- Holds the gearmotor of a sweeper's disc brush upright at the end of two parallel links.
- Datum: the brush axis at the bristle tips. X points forward, Z up along the carrier.
- Link pins, across the vehicle: at x = -87.1, z = 155.7 and at x = -92.7, z = 235.5. Their shoulders are 10 mm across and 90 mm long, with a nut at the end.
- Links: 79.2 mm over their cheeks, 81.2 mm over the bush flanges. Their ends reach 15 mm past the pins.
- Motor plate: 6 mm steel, 100 mm wide, rear edge at x = -52, z = 126 to 132, rolled 4 degrees sideways about the datum, which shifts it 9 mm to one side. It is joined for good.
- The motor's flange reaches back to x = -45.
- Load: a jammed brush, 20 N m about its axis or 83 N at the bristle tips.
- Dust and water.
- 200 a year.

The part has to straddle both links and offer a flat face to the motor plate. A channel does both, laser-cut from 4 mm S235 and bent twice.

Its cheeks are 90 mm over the outside, equal to the pins' shoulders, so the nuts tighten on the shoulders and don't squeeze the links. Inside there are 82 mm, which leaves 0.8 mm of play over the bushes. The pin holes are 10.1 mm.

The web's front face lies at x = -52, against the motor plate's edge, and stays 7 mm behind the motor. The channel runs from z = 116 to 262. The rolled plate's edge wanders 3.5 mm up and down, and so stays within the web's height. It is welded along about 72 mm of the web's flat.

A jam puts 83 x 156 / 80 = 162 N on the upper pin and 245 N on the lower. The 20 N m add 233 N fore and aft at the cheeks, 86 mm apart. If one hole takes all of that and half the 245 N, it sees 9 MPa of bearing in 4 mm. The thickness serves stiffness and welding. Zinc plating follows the weld.

CAD program (build123d, mm):

```python
"""Disc carrier."""

import math
from build123d import *

def outline(corners, inset=0.0):
    """A face in XY through corners (u, v) or (u, v, radius), moved in all round by inset."""
    points, ends = [Vector(c[0], c[1]) for c in corners], []
    way = math.copysign(1, sum(points[k - 1].cross(p).Z for k, p in enumerate(points)))
    for k, (p, c) in enumerate(zip(points, corners)):
        a, b = (p - points[k - 1]).normalized(), (points[(k + 1) % len(points)] - p).normalized()
        turn = math.atan2(a.cross(b).Z, a.dot(b))
        na, nb = (Vector(-v.Y, v.X) * way for v in (a, b))
        p = p + (na + nb) * (inset / (1 + na.dot(nb)))
        radius = c[2] - inset * math.copysign(1, turn * way) if len(c) > 2 and c[2] else 0
        reach = max(radius, 0) * math.tan(abs(turn) / 2)
        ends.append((p - a * reach, a, p + b * reach))
    edges = []
    for k, (start, heading, end) in enumerate(ends):
        if (start - ends[k - 1][2]).length > 1e-6:
            edges.append(Edge.make_line(ends[k - 1][2], start))
        if (end - start).length > 1e-6:
            edges.append(Edge.make_tangent_arc(start, heading, end))
    face = Face(Wire(edges))
    return face if face.normal_at().Z > 0 else -face


def disc(u, v, d):
    return Pos(u, v) * Face(Wire.make_circle(d / 2))


Z = Vector(0, 0, 1)
DISC_X = 1072
DISC_R = 240
DISC_LEAN = 4
DISC_PLATE = 132
CARRIER_PIN = Vector(996, 0, 185)
LINK_RISE = 80
POST_HALF = 45
DISC = Location((DISC_X, 0, round(DISC_R * math.sqrt(1 - math.cos(math.radians(DISC_LEAN)) ** 4), 1)), (0, DISC_LEAN, 0))


def plate(face, plane, start, end, mode=Mode.ADD):
    """Extrudes a sketch from start to end along the plane's normal."""
    extrude(plane.offset(start) * face, end - start, dir=plane.z_dir, mode=mode)


def bend_radius(t):
    return t if t < 6 else 8


def strip(path, t):
    """The section of a bent sheet: the metal lies to the left of the path."""
    points = [Vector(p) for p in path]
    ways = [(b - a).normalized() for a, b in zip(points, points[1:])]
    near, far = [], []
    for p, a, b in zip(points, [ways[0], *ways], [*ways, ways[-1]]):
        na, nb, turn = Z.cross(a), Z.cross(b), a.cross(b).Z
        q, bent = p + (na + nb) * (t / (1 + na.dot(nb))), abs(turn) > 1e-6
        near.append((p.X, p.Y, bent * (bend_radius(t) + t * (turn > 0))))
        far.append((q.X, q.Y, bent * (bend_radius(t) + t * (turn < 0))))
    return outline(near + far[::-1])


def rod(d, start, end, u=0, v=0, plane=Plane.XY, mode=Mode.ADD):
    plate(disc(u, v, d), plane, start, end, mode)


with BuildPart() as part:
    plate(strip([(-112, -POST_HALF), (-52, -POST_HALF), (-52, POST_HALF), (-112, POST_HALF)], 4), Plane.XY, DISC_PLATE - 16, 262)
    for rise in (0, LINK_RISE):
        pin = (DISC.inverse() * Pos(CARRIER_PIN + Z * rise)).position
        rod(10.1, -POST_HALF, POST_HALF, pin.X, pin.Z, Plane.XZ, Mode.SUBTRACT)

result = part.part
```
